Each time a pair of pruners snaps through a stem, the handles need a soft landing before two metal pads meet, 22.5 mm from the pivot. The piece stands in a cup in one pad, 7.2 mm wide at the mouth and 6.6 mm at the floor, with a hole going 4.5 mm deeper that tapers from 4 mm to 3.6 mm; the opposite pad first touches it 5.5 mm above the floor and travels 1.2 mm further before metal takes the load. It must stay in when the tool is shaken or dropped, and will meet chain oil, grease, sap and rain. Plan for 100,000 a year.

Oil and grease rule out natural rubber, so I take NBR, at 90 Shore A because the travel is short and the piece small. It is compression moulded. The body is 6 mm across and 5.5 mm tall, so the 1.2 mm of travel squeezes it by about a fifth. Rubber keeps its volume, and the gap to the cup's wall gives it room to bulge. The top edge has a 1.5 mm radius, so the pad doesn't nip a sharp rim. A stem 4 mm long holds it without glue: two barbs of 4.5 mm grip the hole, which is 3.8 to 3.9 mm wide where they sit, with sloping fronts for pushing in and square backs against pulling out. Between the barbs the stem is 3.2 mm, which lets them fold as they enter. The stem stops 0.5 mm short of the hole's end, so the body sits down on the floor.

The model, in OpenSCAD:

```openscad
/* Bumper, drawn upside down: z = 0 is the cup's floor, the stem points up and the body down. */

$fn = 96;

BUMPER_D = 6;
BUMPER_H = 5.5;
STEM_HOLE = 3.8;
STEM_L = 4;
BARB_D = 4.5;
BARB_PITCH = 1.6;
FILLET_R = 1.5;

stem = STEM_HOLE / 2 - 0.3;
barbs = [
    for (k = [0, 1], p = [[0, stem], [0.8, BARB_D / 2], [1, BARB_D / 2]])
        [p[1], STEM_L - BARB_PITCH * (k + p[0])]
];
fillet = [
    for (i = [0 : $fn / 4])
        let (a = -360 * i / $fn)
            [BUMPER_D / 2 - FILLET_R + FILLET_R * cos(a),
             -BUMPER_H + FILLET_R + FILLET_R * sin(a)]
];

module bumper() {
    rotate_extrude()
        polygon(concat(
            [[0, STEM_L]],
            barbs,
            [[stem, STEM_L - 2 * BARB_PITCH], [stem, 0], [BUMPER_D / 2, 0]],
            fillet,
            [[0, -BUMPER_H]]
        ));
}

bumper();
```
